- Side wall of a sprocket guard at a conveyor's end; it keeps fingers from chain and sprocket.
- Datum: the shaft's centre, x toward the conveyor's end, y up.
- It is welded to a bent sheet whose outside runs at x 100, y −138 and y 83, with 3.5 mm outer bend radii.
- It lies flat on the conveyor's side, which has M5 threads at x 0, y ±54.
- A flange bearing sits there already: 129 mm long, with a round body of 68 mm diameter. The guard has to come off along x without disturbing bearing or shaft.
- Bare hands touch it during cleaning. Wet wiping.
- 160 a year.

The bearing stays put while the guard slides off, so the cheek needs a slot that is open toward the conveyor. It is 74 mm high and ends 68 mm beyond the shaft. That clears the bearing's round body by 3 mm above and below, and its flange by 3.5 mm at the end.

The outline is 175 x 221 mm. It follows the bent sheet on three sides and reaches 75 mm back past the shaft, so it covers the side of the sprocket's run-in. All corners have a 3.5 mm radius, equal to the sheet's outer bend, so the weld edge is flush and no point is left for a hand.

It carries no load but a knock, so 1.5 mm DC01, cut flat by laser, is enough. The laser leaves sharp edges, which the program doesn't break: they are deburred and broken by about 0.3 mm all round before welding. Bare DC01 would rust under wet wiping, so the guard is powder coated once it is welded. Two 5.5 mm holes above and below the bearing take the M5 screws.

The part in build123d (millimetres):

```python
"""Guard cheek."""

from functools import cache
from build123d import *

UP = (0, 0, 1)
CLEAR = {3: 3.4, 4: 4.5, 5: 5.5, 6: 6.6, 8: 9, 10: 11}
SHEET = 1.5
BEND_R = 2
GUARD_IN = 75
GUARD_OUT = 100
GUARD_LOW = -138
GUARD_TOP = 83
GUARD_SLOT, GUARD_SCREWS = (68, 37), [(0, -54), (0, 54)]  # its cheeks slide over the bearings


def at(origin, z=UP, x=None):
    return Location(Plane(origin, x_dir=x, z_dir=z))


def holes(mouths, way, d, depth):
    """way points out of the face."""
    with Locations(*[at(p, way) for p in mouths]):
        Cylinder(d / 2, depth, align=(Align.CENTER, Align.CENTER, Align.MAX), mode=Mode.SUBTRACT)


def on(points, z):
    return [(x, y, z) for x, y in points]


@cache
def make_guard_cheek():
    """The origin lies on the shaft; x runs toward the conveyor's end."""
    u, v = GUARD_SLOT
    with BuildPart() as p:
        with BuildSketch() as s:
            Polygon((-GUARD_IN, GUARD_LOW), (GUARD_OUT, GUARD_LOW), (GUARD_OUT, GUARD_TOP), (-GUARD_IN, GUARD_TOP), (-GUARD_IN, v), (u, v), (u, -v), (-GUARD_IN, -v), align=None)
            fillet(s.vertices(), SHEET + BEND_R)
        extrude(amount=SHEET)
        holes(on(GUARD_SCREWS, SHEET), UP, CLEAR[5], SHEET)
    return p.part


result = make_guard_cheek()
```
